The front idler of a rubber track is carried by a fork, and this cross-piece joins the fork's two legs and takes the thrust of the spring behind it. From the spring's axis, the legs lie 54.5 to 62.5 mm out on each side and end 17.5 mm above it and 10 mm below it. The coil spring is 63 mm outside and 38 mm inside, pushes with up to 11.9 kN, and is held by an M12 bolt on the axis. For a belt change the fork slides back over a roller whose axis is 59 mm lower. The roller's rims are 94 mm in diameter, from 41 to 58 mm out; its waist is 54 mm, with a 48 mm neck within 22 mm of the middle. The channel around it is 126 mm wide inside. Yearly need: 60, for work in mud.

The spring needs a full seat, yet the roller's rims leave room only above a line 12 mm below the axis. That gives the outline: 63 mm high in the middle, so that the end coil bears at top and bottom, and stepped up at the sides to 10 mm below the axis. The rims then pass with at least 2 mm, and the deep middle goes over the roller's neck with 3.5.

It is laser-cut from 20 mm S355 and welded to the legs, whose ends meet its front face. At 125 mm wide it slides in the channel with 0.5 mm a side.

Each half of the spring's ring pushes at about 16 mm from the middle, and each leg supports at 58.5. Bending is 5.93 kN × 42.4 mm = 252 N m. The middle section, less the 13 mm bolt hole, has 50 × 20² / 6 = 3,330 mm³, so the stress is 76 MPa, well inside S355.

The part in FreeCAD (millimetres):

```python
"""Fork crown."""

import math
import FreeCAD as App
import Part
from FreeCAD import Vector

WHEEL_R = 106
BEAM_S = 68
BEAM_T = 5
BEAM_IN = BEAM_S - BEAM_T
ROLLER_R = 47
ROLLER_T = ROLLER_R - WHEEL_R
FORK_S = BEAM_IN - 0.5
FORK_T = 8
FORK_H = 35
CROWN_T = 20
FORK_IN = FORK_S - FORK_T
SPRING_SIZE = (63, 38, 127)


def outline(points):
    """A face from corners (x, y) or (x, y, radius)."""
    corners = []
    for before, here, after in zip(points[-1:] + points[:-1], points, points[1:] + points[:1]):
        p, r = Vector(*here[:2]), here[2] if len(here) > 2 else 0
        if not r:
            corners.append([p])
            continue
        a = (Vector(*before[:2]) - p).normalize()
        b = (Vector(*after[:2]) - p).normalize()
        half = a.getAngle(b) / 2
        middle = (a + b).normalize()
        corners.append([p + a * (r / math.tan(half)), p + middle * (r / math.sin(half) - r), p + b * (r / math.tan(half))])
    edges = []
    for corner, following in zip(corners, corners[1:] + corners[:1]):
        if len(corner) == 3:
            edges.append(Part.Arc(*corner).toShape())
        if (corner[-1] - following[0]).Length > 1e-6:
            edges.append(Part.LineSegment(corner[-1], following[0]).toShape())
    return Part.Face(Part.Wire(edges))


def left_and_right(half):
    return half + [(-p[0], *p[1:]) for p in half[::-1]]


CROWN_LOW = ROLLER_T + ROLLER_R + 2  # drawn back, the crown passes over the first roller

high = SPRING_SIZE[0] / 2
part = outline(left_and_right([(14, -high, 6), (36, CROWN_LOW, 4), (FORK_S, CROWN_LOW), (FORK_S, FORK_H / 2), (FORK_IN, FORK_H / 2), (14, high, 6)])).extrude(Vector(0, 0, CROWN_T))
part = part.cut(Part.makeCylinder(13 / 2, CROWN_T))

result = part
Part.show(result)
```
